We need the outer skin of a prosthetic foot: it fills the shoe, gives the foot its tread and stays on in walking.

Measure from the ankle axis. The rigid frame inside is 56 mm wide, with its toe corners rounded to 20 mm. Its top slopes from 31 mm below the axis, 31 mm ahead, to 41.7 mm below, 104 mm ahead. There it is crowned across to 70 mm radius, so that its edges lie 6 mm lower; the crown runs out toward the ankle. Its toe tip is 172 mm ahead and 2.8 mm thick, with its underside 64.4 mm below the axis; from there the underside falls at 17 degrees to the ball, 126 mm ahead and 78.5 mm below. A flat plate, 6 mm thick and up to 60 mm wide, with its underside 80.5 mm below, runs from 101 mm ahead to 72 mm behind. It has a slot 54 x 24 mm, centred 37 mm ahead. A soft pad hangs 6 mm below the plate's heel.

The shoe is 285 mm long and 100 mm wide inside. The tread carries 1100 N. A technician pulls the cover on and off by hand, and must see the ankle and the linkage behind it from one side with the cover on. 300 a year.

The cover has to stretch over the frame and then hold on, so it is moulded in TPU of 90 Shore A. The wall is 1.6 mm, thin enough to fold the heel down by hand. Under toe, ball and heel the tread is solid up to the frame and the pad, so the 1100 N goes straight through it.

Nothing is screwed. Two ribs reach nearly 10 mm over the toe, an oblong key enters the plate's slot with 0.3 mm play, and three ribs in the heel wall hook 3 mm over the plate's end. The catches have 30 degree leads, so the heel snaps up over the plate.

One side is cut away from 20 mm ahead of the axis to the back of the heel. It shows the linkage, but lets dirt in. The mould's core is in two parts: the heel part lifts out, and the toe part is drawn back through the open ankle with the heel folded down. At about 273 x 88 mm the cover fits the shoe. The thick tread may sink a little as it cools.

The model, in CadQuery:

```python
"""Foot cover."""

import math
import cadquery as cq

EDGE = 0.5
SOLE_Z = -74.5
BALL_X, BALL_Z, BALL_R, TOE_SPRING = -126, -78.5, 20, 17  # the toe's underside rises from the ball of the foot
TOE_X = -172
TOE_T = 2.8
TOE_Z = BALL_Z + (BALL_X - TOE_X) * math.tan(math.radians(TOE_SPRING))
SOLE_T, SOLE_HEEL, SOLE_TOE = 6, 72, -101
SOLE_SLOT = (-64, -10, 24)
CUSHION_T = 6
COVER_WALL, RAKE_Z = 1.6, -60
COVER_ROWS = [  # x, rake, sole z, then half width of the sole, and half width and z of chine, shoulder and top
    (-192, 29, -58, 7, 10, -54.5, 10, -46, 7, -41),
    (-186, 26, -61, 13, 19, -56.5, 19, -46.5, 13, -41),
    (-175, 18, -66, 19, 28, -59.5, 28, -47, 18, -41),
    (-159, 8, -72.5, 25, 36, -64, 35.5, -48.5, 20, -41),
    (-140, 0, -78, 29, 42, -67.5, 41.5, -51.5, 21, -40),
    (-118, 0, -81.5, 30, 44, -71, 43.5, -54.5, 22, -37),
    (-93, 0, -83.5, 30, 42.5, -73, 42, -55, 25, -32),
    (-62, 0, -84, 28.5, 38, -72, 38, -54, 29, -22),
    (-34, 0, -85, 24, 34, -72, 34.5, -52, 30.5, -3),
    (-10, 0, -86.5, 22, 33, -73, 34, -50, 30.5, 11),
    (20, -2, -88.5, 22, 33, -74, 34, -50, 30.5, 11),
    (44, -5, -90.5, 20, 31.5, -75, 32, -50, 27.5, 8),
    (60, -8, -90, 15, 27, -75, 27.5, -50, 21, 2),
    (71, -11, -86, 10, 20.5, -73, 21, -50, 14, -4),
    (78.5, -12, -77, 5, 10, -69, 11, -50, 5, -9),
]
COVER_SECTIONS = 30
CROWN_ROWS = [(-200, -45, 3), (-175, -45.5, 3), (-150, -45.5, 5), (-125, -42.5, 7), (-100, -38, 7), (-75, -33.5, 6), (-50, -29, 3.5), (-25, -25, 1), (0, -21, 0.5)]  # x, z, fall
CROWN_HALF_W = 32  # where the fall is measured
COLLAR_AT, COLLAR_SLOPE, COLLAR_TOP = (-33.5, -27.5), 51, -9
COVER_RIM = [(-25, 7), (6, 7), (30, -11), (56, -13, 20), (90, -29)]  # the far wall's top edge
COVER_WINDOW, COVER_WINDOW_Y = [(-19.5, 20), (-20, -41), (-23, -75.5), (50, -81.5), (100, -82.5), (100, 20)], -16
COVER_PLAY, CATCH_Y, CATCH_BARB, CATCH_LEAD = 0.3, (-5, 0, 5), 3, 30  # three ribs of the heel wall hook over the sole plate
TOE_RIB_Y, TOE_RIB_L = (-6, 6), 10
TREAD_RAMP = 12  # the thick tread under the forefoot runs out toward the arch
BIG = 200  # beyond any piece


def sin(degrees):
    return math.sin(math.radians(degrees))


def tan(degrees):
    return math.tan(math.radians(degrees))


def side_view(corners):
    """A closed outline through (x, z) or (x, z, corner radius), from a sharp first corner."""
    points = [cq.Vector(*corner[:2]) for corner in corners]
    view = cq.Workplane("XZ").moveTo(*corners[0][:2])
    for k, corner in enumerate(corners[1:], 1):
        if len(corner) == 2:
            view = view.lineTo(*corner)
            continue
        point, radius = points[k], corner[2]
        back, on = (points[k - 1] - point).normalized(), (points[(k + 1) % len(points)] - point).normalized()
        half = math.degrees(back.getAngle(on)) / 2
        start, end = point + back * (radius / tan(half)), point + on * (radius / tan(half))
        middle = point + (back + on).normalized() * (radius / sin(half) - radius)
        view = view.lineTo(start.x, start.y).threePointArc((middle.x, middle.y), (end.x, end.y))
    return view.close()


def cover_rows():
    """The cover's rows at even steps, on curves that never overshoot them."""
    rows = COVER_ROWS
    steps = [math.hypot(b[0] - a[0], 1.5 * (b[4] - a[4])) for a, b in zip(rows, rows[1:])]
    rates = [[(v - u) / h for u, v in zip(a, b)] for a, b, h in zip(rows, rows[1:], steps)]
    slopes = [rates[0], *([2 * p * q / (p + q) if p * q > 0 else 0 for p, q in zip(a, b)] for a, b in zip(rates, rates[1:])), rates[-1]]
    even = []
    for i in range(COVER_SECTIONS):
        s, k = i * sum(steps) / (COVER_SECTIONS - 1), 0
        while k < len(steps) - 1 and s > steps[k]:
            s, k = s - steps[k], k + 1
        t, h = s / steps[k], steps[k]
        even.append([(1 + 2 * t) * (1 - t) ** 2 * a + t * (1 - t) ** 2 * h * p + t * t * (3 - 2 * t) * b + t * t * (t - 1) * h * q
                     for a, b, p, q in zip(rows[k], rows[k + 1], slopes[k], slopes[k + 1])])
    return even


def cover_section(x, rake, sole, flat, chine_y, chine_z, shoulder_y, shoulder_z, top_y, top_z):
    """Flat sole, round bilge, upright flank and a top side that leans in."""
    def at(y, z):
        return cq.Vector(x + (z - RAKE_Z) * tan(rake), y, z)

    def bowed(a, b, bow, side):
        middle = (a[0] + b[0]) / 2 + bow * (b[1] - a[1]), (a[1] + b[1]) / 2 - bow * (b[0] - a[0])
        return cq.Edge.makeSpline([at(side * y, z) for y, z in (a, middle, b)[::side]], parameters=[0, 0.5, 1])

    corners = [(flat, sole), (chine_y, chine_z), (shoulder_y, shoulder_z), (top_y, top_z)]
    spans = list(zip(corners, corners[1:], (0.16, 0.03, 0.03)))
    return cq.Wire.assembleEdges([
        cq.Edge.makeLine(at(-flat, sole), at(flat, sole)), *(bowed(*span, 1) for span in spans),
        cq.Edge.makeLine(at(top_y, top_z), at(-top_y, top_z)), *(bowed(*span, -1) for span in spans[::-1])])


def cover_hull(wall=0):
    """The foot's form, open upward; with a wall, the room inside it."""
    rows, sections = cover_rows(), []
    for k, (x, rake, sole, flat, chine_y, chine_z, shoulder_y, shoulder_z, top_y, top_z) in enumerate(rows):
        before, after = rows[max(k - 1, 0)], rows[min(k + 1, len(rows) - 1)]
        way = cq.Vector(after[0] - before[0], after[4] - before[4]).normalized()
        along, inward = wall * way.y + wall * (1 - abs(way.y)) * ((k == 0) - (k == len(rows) - 1)), wall * way.x
        lean = math.hypot(1, (shoulder_y - top_y) / (top_z - shoulder_z))
        sections.append(cover_section(x + along, rake, sole + wall * (1 - 0.4 * abs(way.y)), flat - 0.3 * inward, chine_y - inward, chine_z + 0.2 * wall,
                                      shoulder_y - inward, shoulder_z - wall * math.sqrt((lean - 1) / (lean + 1)),
                                      top_y - inward * lean, top_z))
    return cq.Workplane(obj=cq.Solid.makeLoft(sections))


def above_instep(wall=0):
    """All that lies over the crowned forefoot and ahead of the collar."""
    reach, sections = 1.5 * CROWN_HALF_W, []
    for x, z, fall in CROWN_ROWS:
        low = z - wall - fall * (reach / CROWN_HALF_W) ** 2
        left, right = cq.Vector(x, -reach, low), cq.Vector(x, reach, low)
        left_top, right_top = cq.Vector(x, -reach, 30), cq.Vector(x, reach, 30)
        sections.append(cq.Wire.assembleEdges([
            cq.Edge.makeSpline([left, cq.Vector(x, 0, z - wall), right], parameters=[0, 0.5, 1]),
            cq.Edge.makeLine(right, right_top),
            cq.Edge.makeLine(right_top, left_top),
            cq.Edge.makeLine(left_top, left)]))
    foot = (COLLAR_AT[0] + wall / sin(COLLAR_SLOPE) - 20 / tan(COLLAR_SLOPE), COLLAR_AT[1] - 20)
    behind = side_view([foot, (foot[0] + 80 / tan(COLLAR_SLOPE), foot[1] + 80), (BIG, BIG), (BIG, foot[1])]).extrude(BIG, both=True)
    return cq.Workplane(obj=cq.Solid.makeLoft(sections)).cut(behind)


def cover_inside():
    """A solid tread under toe, ball and heel, ribs that the frame's toe slides under, catches at the heel, and a key in the sole plate's slot."""
    plate, arch = SOLE_Z - SOLE_T, SOLE_SLOT[0]
    tread = side_view([(TOE_X - BIG / 4, TOE_Z + BIG / 4 * tan(TOE_SPRING)), (BALL_X, BALL_Z, BALL_R), (SOLE_TOE - COVER_PLAY, BALL_Z),
                       (SOLE_TOE - COVER_PLAY, plate), (arch, plate), (arch + TREAD_RAMP, plate - CUSHION_T), (BIG, plate - CUSHION_T),
                       (BIG, -BIG), (TOE_X - BIG / 4, -BIG)]).extrude(BIG, both=True)

    x, z = TOE_X - COVER_PLAY, TOE_Z + TOE_T + COVER_PLAY
    toe_rib = side_view([(-BIG, -BIG / 2), (x, -BIG / 2), (x, z), (x + TOE_RIB_L, z),
                         (x + TOE_RIB_L - z * tan(CATCH_LEAD), 0), (-BIG, 0)]).extrude(COVER_WALL / 2, both=True)

    x, z, barb = SOLE_HEEL + COVER_PLAY, SOLE_Z + COVER_PLAY, SOLE_HEEL - CATCH_BARB
    catch = side_view([(x, -BIG / 2), (BIG / 2, -BIG / 2), (BIG / 2, z + EDGE + (BIG / 2 - barb) / tan(CATCH_LEAD)),
                       (barb, z + EDGE), (barb, z), (x, z)]).extrude(COVER_WALL / 2, both=True)

    start, end, width = SOLE_SLOT
    outer, inner = 2 * COVER_PLAY, 2 * (COVER_PLAY + COVER_WALL)
    key = (
        cq.Workplane("XY", origin=((start + end) / 2, 0, SOLE_Z - 1))
        .slot2D(end - start - outer, width - outer)
        .slot2D(end - start - inner, width - inner)
        .extrude(-BIG)
    )
    return [tread, key, *(toe_rib.translate((0, y, 0)) for y in TOE_RIB_Y), *(catch.translate((0, y, 0)) for y in CATCH_Y)]


def cover_room():
    over_collar = cq.Workplane("XY").box(3 * BIG, BIG, BIG, centered=(True, True, False)).translate((0, 0, COLLAR_TOP))
    collar_wall = above_instep(COVER_WALL).cut(over_collar)
    room = cover_hull(COVER_WALL).cut(collar_wall)
    for feature in cover_inside():
        room = room.cut(feature)
    return room


def cover_form():
    over_rim = side_view(COVER_RIM + [(COVER_RIM[-1][0], BIG), (COVER_RIM[0][0], BIG)]).extrude(BIG, both=True)
    window = side_view(COVER_WINDOW).extrude(BIG).translate((0, COVER_WINDOW_Y, 0))
    return cover_hull().cut(above_instep()).cut(over_rim).cut(window)


def make_cover():
    """TPU of 90 Shore A."""
    return cover_form().cut(cover_room())


result = make_cover()
```
